Two capped tool sockets stand on a 4 mm steel panel at a robot's elbow. Things that swing in from behind, such as a hoist hook or a loose hose, must meet this guard before they meet a socket.

- Datum: the midpoint between the sockets, on the panel's face.
- The sockets sit 24 mm above and below it. Each has a 30 mm rim and stands 24 mm off the panel.
- Fingers must get round the caps: leave at least 8 mm behind the rims.
- The panel ends 118 mm behind the datum and 105 mm above it; its fold begins 97 mm below.
- Knocks of up to 500 N at the guard's top edge.
- The panel is mild steel and will be painted with the guard in place.
- One per robot, forty a year.

A straight rib across the panel is enough, because the blows come from one side. It is laser-cut from S235 plate, which can be welded to the panel and painted with it.

The rib stands 28 mm high, 4 mm more than the capped sockets. At 156 mm long it runs 39 mm past the rims at either end, so a hook that comes in at an angle still strikes it first. Set with its near face 24 mm behind the sockets' centres, it leaves 9 mm to the rims for fingers.

I make it 10 mm thick. A hook strikes at one point, at worst at an end, where only some 28 mm of the root carries the blow. A knock of 500 N at the top then stresses it by about 500 × 28 / (28 × 10² / 6) = 30 MPa, far below the 235 MPa at which S235 yields, and there is a broad foot to weld to the thin panel. The two outer corners are rounded to 5 mm, so that they don't jab a hose or a hand. That alone would leave the long edges of the top and the edges of the ends as sharp as the laser cuts them, and they could cut both: they are rounded to 1 mm before the guard is welded on. The edges of the foot stay square for the weld.

The model, in build123d:

```python
"""Socket guard. Its origin lies on the panel's face, 24 mm behind the datum; x runs up the panel, y off it and z to the rear."""

import math
from build123d import *

Z = Vector(0, 0, 1)
SOCKET_GUARD = (156, 28)
SOCKET_GUARD_T = 10
SOCKET_GUARD_EDGE = 1  # radius of the edges that a hose or a hand can touch


def outline(points):
    """A face through (x, y) corners; a third number rounds the corner or, if negative, chamfers it."""
    ends = []
    for before, (x, y, *size), after in zip(points[-1:] + points[:-1], points, points[1:] + points[:1]):
        corner = Vector(x, y)
        a, b = (Vector(*before[:2]) - corner).normalized(), (Vector(*after[:2]) - corner).normalized()
        half = math.radians(a.get_angle(b)) / 2
        if not size:
            ends.append((corner, None, corner))
        elif size[0] < 0:
            ends.append((corner - a * size[0], None, corner - b * size[0]))
        else:
            run = size[0] / math.tan(half)
            ends.append((corner + a * run, corner + (a + b).normalized() * size[0] * (1 / math.sin(half) - 1), corner + b * run))
    edges = []
    for (start, middle, end), following in zip(ends, ends[1:] + ends[:1]):
        if start != end:
            edges.append(Edge.make_line(start, end) if middle is None else Edge.make_three_point_arc(start, middle, end))
        if (following[0] - end).length > 1e-6:
            edges.append(Edge.make_line(end, following[0]))
    face = Face(Wire(edges))
    return face if face.normal_at().Z > 0 else -face


def spun(profile, place=Pos()):
    """A solid of revolution about z, from (radius, z) corners."""
    return place * Solid.revolve(Plane.XZ * outline(profile), 360, Axis.Z)


def drill(sets):
    """Threads are drawn at their major diameter, with the tapping drill's run-out below."""
    for holes in sets:
        r, core = holes.d / 2, (holes.d - holes.pitch) / 2
        foot = [(0, -holes.drilled), (core, -holes.drilled), (core, -holes.depth)] if holes.drilled > holes.depth else [(0, -holes.depth)]
        top = [(holes.sink[0] / 2, 0), (holes.sink[0] / 2, holes.sink[1]), (0, holes.sink[1])] if holes.sink else [(0, 0)]
        with Locations(*holes.places):
            add(spun([*foot, (r, -holes.depth), (r, 0), *top]), mode=Mode.SUBTRACT)


def plate(face, thickness, holes=()):
    with BuildPart() as piece:
        extrude(face, thickness, dir=Z)
        drill(holes)
    return piece.part


half, height = SOCKET_GUARD[0] / 2, SOCKET_GUARD[1]

with BuildPart() as guard:
    add(plate(outline([(-half, 0), (half, 0), (half, height, 5), (-half, height, 5)]), SOCKET_GUARD_T))
    # The foot's edges stay square for the weld
    fillet([e for f in guard.faces().filter_by(Axis.Z) for e in f.edges() if e.center().Y > 1e-6], SOCKET_GUARD_EDGE)

result = guard.part
```
